A small outdoor robot's front panel carries its eyes and sensors, and comes off for service. Datum: middle of the joint with the body; x across, y up, z forward.

- Body's edge at the joint: 170 mm wide, y -104 to 103. Inside it a 6 mm flange leaves an opening 158 mm wide, up to y 97, and takes a foam gasket at z = 0. Both end near y -70; below, the seam is open and drains.
- Display 142 x 86, centred on y -3, front at z 19.5; screws at (±52, 54) and (±18, -60). Its pane is 142 x 96 x 2.
- Sensor boards face forward at z 19: camera (0, 68) with a light sensor at x 19, infrared lamp (0, 85), range sensor's eyes (40, -70) and (56, -70). Panes 60 x 24 and 28 x 7, both 2 thick.
- Charge gauge at (-48, -70): four lights 5.2 apart, board's front at z 19, its screws 34 apart at y -71, battery-shaped pane 28 x 12 x 2.
- M3 screws arrive from the sides at (±77.6, 37.8, -15) and from below at (±64, -84.2, -21.4). The panel leans back 3°, so those from below, which stand upright, lean 3° from y toward the front.
- Rain, sun, falls on its face. No painting. 1,000 a year.

Everything here faces forward, so one pull of a mould can form nearly all of it. I choose ASA for the sun, coloured through, with a 2.4 mm wall. The sides narrow from 170 to 154 mm toward the front, which lets the shell leave the mould.

The screen's pane lies on a ledge at z 22, with 0.5 mm round it. The front stands at z 27, so the pane is sunk nearly 3 mm and a fall meets plastic first. The opening flares outward from there. The same ledge is the display's seat from behind, with a 133 x 77 window through it. Display and gauge board screw into moulded posts.

The body's screws arrive across the mould's pull. I answer them with two tongues, 3 mm thick, and two feet, which reach back into the body. Their 4 mm holes for M3 inserts are drilled in a jig afterwards, which saves side cores. The plain rim at z = 0 presses on the gasket.

The model, in CadQuery:

```python
"""Face shell, built on the middle of its joint with the body: x across, y up, z forward.

SIDE_PLUG, FACE_ORIGIN and FACE_FOOT_SCREWS are places in the robot's frame, where y runs backward and z up; there the panel leans back by FACE_TILT degrees.
"""

import math
import cadquery as cq

SMALL_PILOT = 1.7
INSERT_D = 4
DRAFT, LEAST_DRAFT = 1, 0.6  # degrees; the least on deep cores and ribs
WALL = 2.4
SIDE_PLUG = (-106, 375, 24, 11)  # the plug over each side screw, in the robot's frame: y, z, length, width
FACE_ORIGIN, FACE_TILT = (0, -123, 338), 3
FACE_ROWS = [(0, 85, -104, 103), (7, 84.8, -103.7, 102.5), (14, 84.3, -102.8, 101), (20, 83, -100, 98), (25, 80.5, -95, 94), (27, 77, -90, 89)]  # z, half width, foot, top
FACE_WIDEST, FACE_FULL, FACE_FRONT = -30, (5, 3.8), FACE_ROWS[-1][0]
SCREEN_Y, SCREEN_W, SCREEN_H, SCREEN_R, SCREEN_SEAT = -3, 142, 96, 11, 22
DISPLAY_W, DISPLAY_H, DISPLAY_T, DISPLAY_SEAT = 142, 86, 4.5, 19.5
DISPLAY_SCREWS, DISPLAY_LUG_T = [(x, 57) for x in (-52, 52)] + [(x, -57) for x in (-18, 18)], 1.5  # from the screen's middle
CAMERA_Y, CAMERA_W, CAMERA_H, CAMERA_SEAT = 68, 60, 24, 21.5
BROW_Y, BROW_W, BROW_H = 85, 28, 7
LIGHT_SENSOR_X, LIGHT_SENSOR_D = 19, 6  # beside the camera
GAUGE_AT, GAUGE_W, GAUGE_H, GAUGE_NUB = (-48, -70), 26, 12, (2, 5)
GAUGE_LIGHTS = [(k - 1.5) * 5.2 for k in range(4)]
GAUGE_HOLES = [(x, -1) for x in (-17, 17)]
RANGER_AT, RANGER_PITCH = (48, -70), 16
MODULE_SEAT = 19  # of the boards behind the face
PANE_T = 2
FACE_TONGUE, TONGUE_W = (74.6, 77.6), 7.4  # x of the tongues that are screwed from the sides
FACE_FOOT_SCREWS, FACE_FOOT = [(x, -106) for x in (-64, 64)], (-84.2, -81)  # the screws from below, x and y in the robot's frame; the feet's y on the face


def pad(w, h, r=0, at=(0, 0)):
    """A rectangle with round corners; with r half of its height, a slot."""
    if not r:
        flat = cq.Sketch().rect(w, h)
    elif 2 * r < min(w, h):
        flat = cq.Sketch().rect(w, h).vertices().fillet(r)
    else:
        flat = cq.Sketch().slot(w - h, h)
    return flat.moved(cq.Location((at[0], at[1], 0)))


def slab(sketch, z0, z1):
    """Extrudes a flat sketch from z0 to z1."""
    return cq.Workplane("XY", origin=(0, 0, z0)).placeSketch(sketch).extrude(z1 - z0)


def holes(points, d, z0, z1, on="XY"):
    return cq.Workplane(on).workplane(offset=z0).pushPoints(points).circle(d / 2).extrude(z1 - z0)


def slope(degrees):
    return math.tan(math.radians(degrees))


def drawn(sketch, z0, z1, draft=DRAFT):
    """Extrudes a flat sketch from z0 to z1, narrowing by the draft."""
    return cq.Workplane("XY", origin=(0, 0, z0)).placeSketch(sketch).extrude(z1 - z0, taper=draft)


def cones(points, d, z0, z1):
    """Moulded bosses and cored holes: d across at z0, they widen toward z1."""
    height = z1 - z0
    cone = cq.Solid.makeCone(d / 2, d / 2 + height * slope(LEAST_DRAFT), height, cq.Vector(0, 0, z0))
    return cq.Workplane("XY").pushPoints(points).eachpoint(lambda loc: cone.moved(loc))


def flare(bottom, z0, top, z1):
    """A straight loft between two flat sketches."""
    low, high = bottom.moved(cq.Location((0, 0, z0))), top.moved(cq.Location((0, 0, z1)))
    return cq.Workplane("XY").placeSketch(low, high).loft(ruled=True)


def section(half, low, high, mid, powers):
    """A full, rounded outline, widest at mid. Powers, above and below: 2 an ellipse, 6 nearly square."""
    edges, spans = [], 16
    for rise, power in zip((high - mid, low - mid), powers):
        turns = [k * math.pi / 400 for k in range(401)]
        ups = [abs(math.sin(t)) ** (2 / power) if 0 < k < 400 else 0 for k, t in enumerate(turns)]
        fine = [cq.Vector(half * math.copysign(abs(math.cos(t)) ** (2 / power), math.cos(t)), mid + rise * u, 0) for t, u in zip(turns, ups)]
        run = [0]
        for a, b in zip(fine, fine[1:]):
            run.append(run[-1] + (b - a).Length)
        points = [fine[0]]
        for k in range(1, spans):
            s = run[-1] * k / spans
            i = sum(r <= s for r in run) - 1
            points.append(fine[i] + (fine[i + 1] - fine[i]) * ((s - run[i]) / (run[i + 1] - run[i])))
        points.append(fine[-1])
        ways = [cq.Vector(0, math.copysign(run[-1] / spans, way * rise), 0) for way in (1, -1)]
        edges.append(cq.Edge.makeSpline(points, tangents=ways, parameters=[float(k) for k in range(spans + 1)], scale=False))
    return cq.Wire.assembleEdges(edges)


LEAN = math.radians(FACE_TILT)
FACE = cq.Plane(FACE_ORIGIN, xDir=(1, 0, 0), normal=(0, -math.cos(LEAN), math.sin(LEAN)))
# where the upright screws meet the undersides of the feet, on the face
FOOT_SPOTS = [cq.Vector(x, FACE_FOOT[0], (FACE_ORIGIN[1] - y + FACE_FOOT[0] * math.sin(LEAN)) / math.cos(LEAN)) for x, y in FACE_FOOT_SCREWS]


def face_wire(z, half, low, high, inset=0.0):
    return section(half - inset, low + inset, high - inset, FACE_WIDEST, FACE_FULL).moved(cq.Location((0, 0, z)))


def screen_outline(more):
    return pad(SCREEN_W + 2 * more, SCREEN_H + 2 * more, SCREEN_R + more, (0, SCREEN_Y))


DISPLAY_BOSSES, DISPLAY_BOSS_Z = [(x, SCREEN_Y + y) for x, y in DISPLAY_SCREWS], DISPLAY_SEAT - DISPLAY_T + DISPLAY_LUG_T
TONGUE_AT = FACE.toLocalCoords(cq.Vector(0, *SIDE_PLUG[:2]))


def face_room(wall=WALL):
    return cq.Solid.makeLoft([face_wire(z - wall * z / FACE_FRONT - (z == 0), *row, wall) for z, *row in FACE_ROWS])


def face_inserts():
    """Planes on tongues and feet, whose z points into the hole."""
    tongues = [cq.Plane((side * FACE_TONGUE[1], TONGUE_AT.y, TONGUE_AT.z), xDir=(0, 1, 0), normal=(-side, 0, 0)) for side in (1, -1)]
    return tongues + [cq.Plane(spot, xDir=(1, 0, 0), normal=(0, math.cos(LEAN), math.sin(LEAN))) for spot in FOOT_SPOTS]


def face_moulding():
    gauge_posts = [(GAUGE_AT[0] + x, GAUGE_AT[1] + y) for x, y in GAUGE_HOLES]
    eyes = [(RANGER_AT[0] + s * RANGER_PITCH / 2, RANGER_AT[1]) for s in (-1, 1)]
    (inner, outer), (sole, instep), lining = FACE_TONGUE, FACE_FOOT, FACE_FRONT - WALL

    inside = (
        cq.Workplane(obj=face_room())
        .cut(flare(screen_outline(2.2), DISPLAY_SEAT, screen_outline(4.4), lining + 0.5))
        .cut(flare(pad(CAMERA_W + 9, 38, 11, (0, CAMERA_Y + 4)), CAMERA_SEAT - 0.3, pad(CAMERA_W + 22, 42, 13, (0, CAMERA_Y + 2.5)), lining + 0.5))
    )
    for w, h, y in ((CAMERA_W, CAMERA_H, CAMERA_Y), (BROW_W, BROW_H, BROW_Y)):
        inside = inside.cut(drawn(pad(w + 4, h + 4, h, (0, y)), CAMERA_SEAT, MODULE_SEAT))
    inside = inside.cut(drawn(pad(GAUGE_W + 6, GAUGE_H + 4, 3, (GAUGE_AT[0] + 1, GAUGE_AT[1])), FACE_FRONT, FACE_FRONT - PANE_T - 2.4))
    for side in (1, -1):  # thins the wall at the tongues' roots
        inside = inside.union(drawn(pad(outer - inner + 4, TONGUE_W + 5, 1.5, (side * (inner + outer) / 2, TONGUE_AT.y)), MODULE_SEAT, SCREEN_SEAT + 1.5))
    inside = (
        inside.cut(cones(eyes, 13, MODULE_SEAT, FACE_FRONT))
        .cut(cones(gauge_posts, 4.8, MODULE_SEAT, FACE_FRONT))
        .cut(cones(DISPLAY_BOSSES, 5, DISPLAY_BOSS_Z, FACE_FRONT))
    )

    tongues = cq.Workplane("XY")  # tongues for the side screws, feet for those from below
    for side, foot in zip((-1, 1), FOOT_SPOTS):
        for w, h, at, z in (
            (outer - inner, TONGUE_W, (side * (inner + outer) / 2, TONGUE_AT.y), TONGUE_AT.z),
            (TONGUE_W, instep - sole, (foot.x, (sole + instep) / 2), foot.z),
        ):
            more = 2 * (FACE_FRONT - z - 3) * slope(LEAST_DRAFT)
            tongues = tongues.union(drawn(pad(w + more, h + more, 0, at), FACE_FRONT, z - 5, LEAST_DRAFT))

    face = (
        cq.Workplane(obj=cq.Solid.makeLoft([face_wire(*row) for row in FACE_ROWS]))
        .cut(inside.cut(tongues))
        .union(tongues.intersect(cq.Workplane("XY").box(300, 300, 100).translate((0, 0, -50))))
        .cut(slab(screen_outline(0.5), SCREEN_SEAT, 30))
        .cut(flare(screen_outline(0.5), SCREEN_SEAT + PANE_T, screen_outline(5), FACE_FRONT + 0.5))
        .cut(slab(pad(DISPLAY_W - 9, DISPLAY_H - 9, 2, (0, SCREEN_Y)), 10, 30))
        .cut(slab(pad(CAMERA_W + 1, CAMERA_H + 1, 13, (0, CAMERA_Y)), CAMERA_SEAT, 30))
        .cut(flare(pad(CAMERA_W + 6, 35, 10, (0, CAMERA_Y + 4)), CAMERA_SEAT + PANE_T, pad(CAMERA_W + 22, 43, 13, (0, CAMERA_Y + 2)), FACE_FRONT + 0.5))
        .cut(slab(pad(BROW_W + 0.6, BROW_H + 0.6, 4, (0, BROW_Y)), CAMERA_SEAT, 30))
        .cut(slab(pad(BROW_W - 8, BROW_H - 3, 1, (0, BROW_Y)), 10, 30))
        .cut(holes([(0, CAMERA_Y)], 15, 10, 30))
        .cut(holes([(LIGHT_SENSOR_X, CAMERA_Y)], LIGHT_SENSOR_D + 1, 10, 30))
    )

    # a battery's shape, with its pole
    play = 0.3
    face = face.cut(slab(pad(GAUGE_W + 2 * play, GAUGE_H + 2 * play, 2 + play, GAUGE_AT), FACE_FRONT - PANE_T, 30))
    pole = pad(2 * (GAUGE_NUB[0] + play), GAUGE_NUB[1] + 2 * play, 1, (GAUGE_AT[0] + GAUGE_W / 2, GAUGE_AT[1]))
    face = face.cut(slab(pole, FACE_FRONT - PANE_T, 30))

    face = face.cut(slab(pad(RANGER_PITCH + 19, 19, 10, RANGER_AT), FACE_FRONT - 0.6, 30))
    for x in GAUGE_LIGHTS:
        face = face.cut(slab(pad(3.6, 8, 0.8, (GAUGE_AT[0] + x, GAUGE_AT[1])), 10, 30))
    face = face.cut(holes(gauge_posts, SMALL_PILOT, 10, FACE_FRONT - 2.6))
    face = face.cut(holes(DISPLAY_BOSSES, SMALL_PILOT, 10, DISPLAY_BOSS_Z + 6.5))

    funnel = (
        cq.Workplane("XZ")
        .polyline([(0, 10), (9.2 / 2, 10), (9.6 / 2, FACE_FRONT - 2), (14.5 / 2, FACE_FRONT - 0.5), (0, FACE_FRONT - 0.5)])
        .close()
        .revolve(360, (0, 0, 0), (0, 1, 0))
    )
    for x, y in eyes:
        face = face.cut(funnel.translate((x, y, 0)))
    return face


face = face_moulding()
for plane in face_inserts():
    face = face.cut(holes([(0, 0)], INSERT_D, -1, 6, plane))

result = face
```
